A finger pushes screws along a slotted track by the rim of their heads, and a quick push can tip a head up and out. This part prevents that between the waiting place and the drop hole.

- Datum: the waiting screw's axis, on the track's face; x along the push, y away from the operator.
- Screws: pan head M3, head 5.6 mm across and 2.4 mm high. They travel from x = 0 to x = 15 at y = 0.
- The finger moves with them and is 2.5 mm high.
- One M3 thread in the track at (15.5, -8), with a spacer 6 mm across and 3.2 mm high on it, carries the part.
- Over the waiting screw hangs a shaking bar at the same level, which reaches x = 1.5. Don't touch it.
- Clean, dry, indoors; forces are light.
- 1,200 a year.

The spacer sets the height: 3.2 mm leaves 0.8 mm above a head and 0.7 mm above the finger. That is enough to slide, but too little for a head to climb out of the track.

So a flat piece will do, laser-cut from 1.5 mm stainless 304 and passivated. It is an L. One arm lies over the track, 4 mm wide, from x = 2.5 to 19, so it covers the way past the drop hole's middle. It starts 1 mm from the shaking bar. The other arm is 7 mm wide and comes forward to the screw, with a 3.4 mm hole.

The inner corner has a 2 mm radius, and the outer ones are rounded too. A single screw means that the arm could swing if it works loose; with light forces I accept that, and it makes the keeper quick to take off when a screw jams.

CAD program (build123d, mm):

```python
"""Head keeper. x and y are the brief's; z = 0 is its underside, 3.2 mm above the track's face."""

from build123d import *

CLEAR = {1.6: 1.8, 2: 2.4, 2.5: 2.9, 3: 3.4, 4: 4.5}  # clearance holes
KEEPER_AT = (15.5, -8)
KEEPER_T = 1.5
X = Vector(1, 0, 0)
Y = Vector(0, 1, 0)
Z = Vector(0, 0, 1)
CUT = Mode.SUBTRACT
UP = (Align.CENTER, Align.CENTER, Align.MIN)


def facing(at, way, x_dir=None):
    """The place at a point whose z runs along way."""
    return Location(Plane(origin=at, x_dir=x_dir, z_dir=way))


def across(axis, at=0):
    """The sketch plane across an axis: (y, z) for x, (x, z) for y, (x, y) for z."""
    return {"x": Plane.YZ.offset(at), "y": Plane.XZ.offset(-at), "z": Plane.XY.offset(at)}[axis]


def pull(sketch, axis, span, mode=Mode.ADD):
    extrude(sketch.sketch, amount=span[1] - span[0], dir={"x": X, "y": Y, "z": Z}[axis], mode=mode)


def cornered(corners):
    """Draws an outline of corners (u, v) or (u, v, radius)."""
    Polygon(*[c[:2] for c in corners], align=None)
    for u, v, radius in (c for c in corners if len(c) == 3):
        fillet(vertices().sort_by_distance((u, v, 0))[0], radius)


def prism(axis, span, corners, mode=Mode.ADD):
    """An outline of corners, along an axis."""
    with BuildSketch(across(axis, span[0])) as outline:
        cornered(corners)
    pull(outline, axis, span, mode)


def rods(points, way, d, length, mode=Mode.ADD):
    with Locations(*[facing(p, way) for p in points]):
        Cylinder(d / 2, length, align=UP, mode=mode)


def drill(points, way, d, depth):
    rods(points, way, d, depth, CUT)


def about(middle, size):
    return middle - size / 2, middle + size / 2


with BuildPart() as keeper:
    (left, right), front = about(KEEPER_AT[0], 7), KEEPER_AT[1] - 3.5
    prism("z", (0, KEEPER_T), [(2.5, 2, 1), (2.5, -2, 1), (left, -2, 2), (left, front, 3), (right, front, 3), (right, 2, 1)])
    drill([KEEPER_AT], Z, CLEAR[3], KEEPER_T)

result = keeper.part
```
